- Body of a telescoping steering wheel lock; 100,000 a year, in a car's cabin.
- Datum: rod's axis = x, key toward +z, bolt's axis at x = 0, y = 7.5.
- Rod: 12 mm, slides and turns. It brings 1.5 kN and 45 N m.
- Tube: 16.12 mm at most, from +x, ending at x = 8. Dowel 3 × 12 along z at x = 15, y = 8.4, z = ±6.
- Bolt: 6.2 mm, z = −7.9 to 9.4, turns half round; the rod pushes it with 2.4 kN.
- Lock cylinder on the bolt's axis: 17.15 mm, z = 11.5 to 26. Its turning collar, 11.5 mm, reaches z = 9.6.
- A lug on the collar, 3 mm wide, reaches z = 8. It sweeps from +x through +y to −x and must stop there.
- Cylinder's dowel: 3 × 6, from −y at z = 22.5.
- Detent cap, from −y: shank 7.6 × 4.7 mm, 10 mm head seated at y = −11.
- The rod's 15.5 mm sleeve stops against x = −44.

So many crossing bores in one body, at this volume, point to a zinc die casting. Only the fits are bored or reamed afterwards.

The barrel is 21 mm across at its middle and tapers 0.5° each way for draft. The rod runs in a 12.3 mm guide about 45 mm long, which turns the 45 N m into a couple of roughly 1 kN. The tube's socket is 16.25 mm by 38 mm, with 2 mm of wall at its mouth.

An 11 mm column wraps the 6.4 mm bolt hole, and a 24 mm boss leaves 3.4 mm round the cylinder. Two tapered gussets tie boss to barrel. The lug turns in a cast half-round recess, whose ends are its stops.

Dowel holes are reamed to 2.98 mm, to grip. The tube's dowel has a rib round it and a hole closed at the top, so it can't be driven through. The nose is 17 mm across at its end, with a 14 mm mouth, which leaves a ring for the sleeve to meet.

The model, in CadQuery:

```python
"""Housing."""

from math import radians, sqrt, tan
import cadquery as cq

TUBE_END_X = 8  # it seats on a shoulder in the housing
TUBE_PIN_AT = (15, 8.4)  # a dowel lies across it there, half in the housing
TUBE_PIN_L = 12
BARREL_D = 21
BARREL_X = (-37, 46)
BARREL_DRAFT = 0.5
NOSE_D = 17.5
MOUTH_X = -44
MOUTH_D = 14
MOUTH_L = 6
GUIDE_D = 12.3  # the rod slides in it
SOCKET_D = 16.25  # takes tube to EN 10305-3, 16.12 at the most, with a gap for epoxy
RIB_L = 19  # round the tube's dowel
RIB_Y, RIB_Z = (3, 12), (-8.5, 7.5)
OFFSET = 7.5  # rod's axis to the axis of bolt and key
BOSS_D = 24
FACE_Z = 26
BAND_D = 25
BAND_Z = (6, 14)
COLUMN_D = 11  # round the bolt
COLUMN_Z = (-6, 5)
GUSSET_X = 36
GUSSET_Y = (3, 5, 18)  # inner edge, tip, root
GUSSET_Z = 7.5
GUSSET_T = (1.8, 2.5)  # tip, root
PAD_D = 10.5
PAD_Y = 11
SEAT_D = 17.25
RECESS_D = 14
LUG_RECESS_D = 12.5
CORE_DRAFT = 2
CAST_R = 0.5
DOWEL_HOLE = 2.98  # reamed under size, to grip the two 3 m6 dowels
BOLT_HOLE = 6.4
BOLT_FLOOR_Z = -8
CAP_HOLE = 7.5
PLAY = 0.1
SHELL_L = 14.5
COLLAR_T = 1.8
LUG_W = 3
LUG_H = 1.6
RETAINER_DEPTH = 3.5
TAIL = SHELL_L + PLAY + COLLAR_T  # depth of the collar's underside
LEDGE_Z = FACE_Z - SHELL_L
FLOOR_Z = FACE_Z - TAIL - PLAY


def make_housing_body():
    """The outside of the casting. The die parts across the boss and opens along the barrel."""
    slope = tan(radians(BARREL_DRAFT))
    ends = [(x, BARREL_D / 2 - abs(x) * slope) for x in BARREL_X]
    nose = [(BARREL_X[0], NOSE_D / 2), (MOUTH_X, NOSE_D / 2 - (BARREL_X[0] - MOUTH_X) * tan(radians(CORE_DRAFT)))]
    body = (
        cq.Workplane("XY")
        .polyline([(MOUTH_X, 0), (BARREL_X[1], 0), ends[1], (0, BARREL_D / 2), ends[0], *nose])
        .close()
        .revolve(360, (0, 0, 0), (1, 0, 0))
        .faces("|X").edges().fillet(CAST_R)
    )

    # boss, band, and the column round the bolt
    column_r = COLUMN_D / 2
    side = (
        cq.Sketch()
        .segment((0, FACE_Z), (BOSS_D / 2, FACE_Z))
        .segment((BOSS_D / 2, BAND_Z[1] + 0.5))
        .segment((BAND_D / 2, BAND_Z[1]))
        .segment((BAND_D / 2, BAND_Z[0]))
        .segment((column_r, COLUMN_Z[1]))
        .segment((column_r, COLUMN_Z[0]))
        .arc((column_r * sqrt(0.5), COLUMN_Z[0] - column_r * sqrt(0.5)), (0, COLUMN_Z[0] - column_r))
        .close()
        .assemble()
    )
    for x, z, radius in ((BOSS_D / 2, FACE_Z, CAST_R), (BAND_D / 2, BAND_Z[0], 1), (column_r, COLUMN_Z[1], 1.5)):
        side = side.vertices(cq.selectors.NearestToPointSelector((x, z, 0))).fillet(radius).reset()
    boss = cq.Workplane("YZ", origin=(0, OFFSET, 0)).placeSketch(side).revolve(360, (0, 0, 0), (0, 1, 0))
    body = body.union(boss).edges("%BSPLINE").fillet(CAST_R)

    inner, tip, root = GUSSET_Y
    for tip_x in (-GUSSET_X, GUSSET_X):
        gusset = (
            cq.Workplane("YZ", origin=(tip_x, 0, 0))
            .moveTo((inner + tip) / 2, GUSSET_Z).rect(tip - inner, GUSSET_T[0])
            .workplane(offset=-tip_x, origin=(0, 0, 0))
            .moveTo((inner + root) / 2, GUSSET_Z).rect(root - inner, GUSSET_T[1])
            .loft()
        )
        body = body.union(gusset)

    rib = (
        cq.Workplane("YZ", origin=(0, sum(RIB_Y) / 2, sum(RIB_Z) / 2))
        .placeSketch(cq.Sketch().rect(RIB_Y[1] - RIB_Y[0], RIB_Z[1] - RIB_Z[0]).vertices().fillet(1).reset())
        .extrude(RIB_L, taper=1)
    )
    pad = cq.Workplane("XZ").circle(PAD_D / 2).extrude(PAD_Y)
    return body.union(rib).union(pad)


def make_lug_recess():
    # The cast half round in which the plug's lug turns
    radius = LUG_RECESS_D / 2
    edge_y = -LUG_W / 2 - PLAY
    edge_x = sqrt(radius**2 - edge_y**2)
    return (
        cq.Workplane("XY", origin=(0, OFFSET, FLOOR_Z))
        .moveTo(-edge_x, edge_y)
        .lineTo(edge_x, edge_y)
        .threePointArc((0, radius), (-edge_x, edge_y))
        .close()
        .extrude(-LUG_H - CAST_R, taper=CORE_DRAFT)
        .faces("<Z").edges().fillet(0.4)
    )


def make_mouth():
    # The cast lead-in to the rod's guide
    throat = MOUTH_D / 2 - MOUTH_L * tan(radians(CORE_DRAFT))
    return (
        cq.Workplane("XY", origin=(MOUTH_X, 0, 0))
        .polyline([(0, 0), (MOUTH_L + 2, 0), (MOUTH_L + 2, throat - 1), (MOUTH_L, throat), (0, MOUTH_D / 2)])
        .close()
        .revolve(360, (0, 0, 0), (1, 0, 0))
    )


housing = make_housing_body().cut(make_lug_recess()).cut(make_mouth())
housing = housing.cut(cq.Workplane("YZ").circle(GUIDE_D / 2).extrude(BARREL_X[1], both=True))
housing = housing.cut(cq.Workplane("YZ", origin=(TUBE_END_X, 0, 0)).circle(SOCKET_D / 2).extrude(BARREL_X[1]))
housing = housing.cut(  # blind, so that the dowel can't be driven out
    cq.Workplane("XY", origin=(*TUBE_PIN_AT, TUBE_PIN_L / 2 + 0.5)).circle(DOWEL_HOLE / 2).extrude(-BARREL_D)
)
for d, floor_z in ((SEAT_D, LEDGE_Z), (RECESS_D, FLOOR_Z), (BOLT_HOLE, BOLT_FLOOR_Z)):
    housing = housing.cut(cq.Workplane("XY", origin=(0, OFFSET, FACE_Z)).circle(d / 2).extrude(floor_z - FACE_Z))
housing = housing.cut(cq.Workplane("XZ").circle(CAP_HOLE / 2).extrude(PAD_Y))
housing = housing.cut(
    cq.Workplane("XZ", origin=(0, 0, FACE_Z - RETAINER_DEPTH)).circle(DOWEL_HOLE / 2).extrude(BOSS_D / 2)
)

result = housing
```
